- Passes the blow of a robot elbow's stop pin to one of two urethane springs.
- Datum: elbow axis; heights from the floor of an arc-shaped groove, radii 45.2 to 57.5, 16.2 deep.
- A 5.5 mm ring covers the groove. Its slot is 6.8 wide, on radius 50.5, with its centre line running 14 degrees to each side of the slide's middle.
- Springs: 16 mm round, 24.7 long as fitted, centred on radius 49.5 at ±46 degrees, square to that radius.
- Pin: 8 mm, hanging on radius 50.5, its tip at height 22.2. It starts opposite the slide, and must be free to turn 165 degrees either way.
- Moving parts above leave room up to height 36.
- Spring force: up to 3.2 kN, at 8.75 mm travel. 200 a year.

The slide is an arc that fills the groove between the springs, with a tongue up through the ring's slot. Radii of 45.4 and 57.3 and a height of 16.1 let it run freely, while the ring keeps it from tipping out. Its ends are cut square to the springs, so they meet them flat. At 8.75 mm travel the slide has turned 10 degrees, and its end, about 12 mm wide, presses about 2 mm deeper into the spring at its outer edge than at its inner one.

The tongue is 6 wide for the slot and 12 long. Half of it plus half the pin is 10 mm, or about 11.3 degrees on radius 50.5, so the pin meets it 3.7 degrees beyond the free range. It rises 11 mm above the arc and overlaps the pin by 4.9.

The pin pushes about 8.5 mm above the tongue's root: 3200 x 8.5 = 27 N m, on a section modulus of 107 mm³, gives about 255 MPa. C45 carries that; the common aluminium alloys would be close to yield. The slide is milled from a block, tongue first, and blackened.

The model, in build123d:

```python
"""Stop slide. It lies round the elbow's axis."""

import math
from build123d import *

UP = (0, 0, 1)


def polar(r, angle, x=0, y=0):
    return x + r * math.cos(math.radians(angle)), y + r * math.sin(math.radians(angle))


def across_x(*points):
    return [(x, side * y) for x, y in points for side in (-1, 1)]


RING_CIRCLE = 101
SLIDE_R = (45.4, 57.3)
SLIDE_PLAY = 0.2
SLIDE_TONGUE = (6, 12, 11)  # the pin meets it 3.7 degrees beyond each end of its free range
SPRING_SIZE = (16, 25)  # it swells to 19.9
SPRING_AT = (49.5, 46)  # radius and angle
SPRING_FITTED = SPRING_SIZE[1] - 0.3
GROOVE_DEPTH = SPRING_SIZE[0] + SLIDE_PLAY  # the ring holds the slide down, and each spring by its two ends


def slide_arc(play, apex):
    """The stop slide's arc, between two ends that lie square to the springs and meet on the x axis at apex."""
    with BuildSketch() as outline:
        Circle(SLIDE_R[1] + play)
        Circle(SLIDE_R[0] - play, mode=Mode.SUBTRACT)
        Polygon((apex, 0), *across_x(polar(2 * SLIDE_R[1], SPRING_AT[1], apex)), align=None, mode=Mode.INTERSECT)
    return outline.sketch


high = GROOVE_DEPTH - SLIDE_PLAY / 2
with BuildPart() as slide:
    extrude(slide_arc(0, SPRING_FITTED / 2 / math.sin(math.radians(SPRING_AT[1]))), high, dir=UP)
    with BuildSketch(Plane.XY.offset(high)):
        with Locations((RING_CIRCLE / 2, 0)):
            SlotOverall(SLIDE_TONGUE[1], SLIDE_TONGUE[0], rotation=90)
    extrude(amount=SLIDE_TONGUE[2])

result = slide.part
```
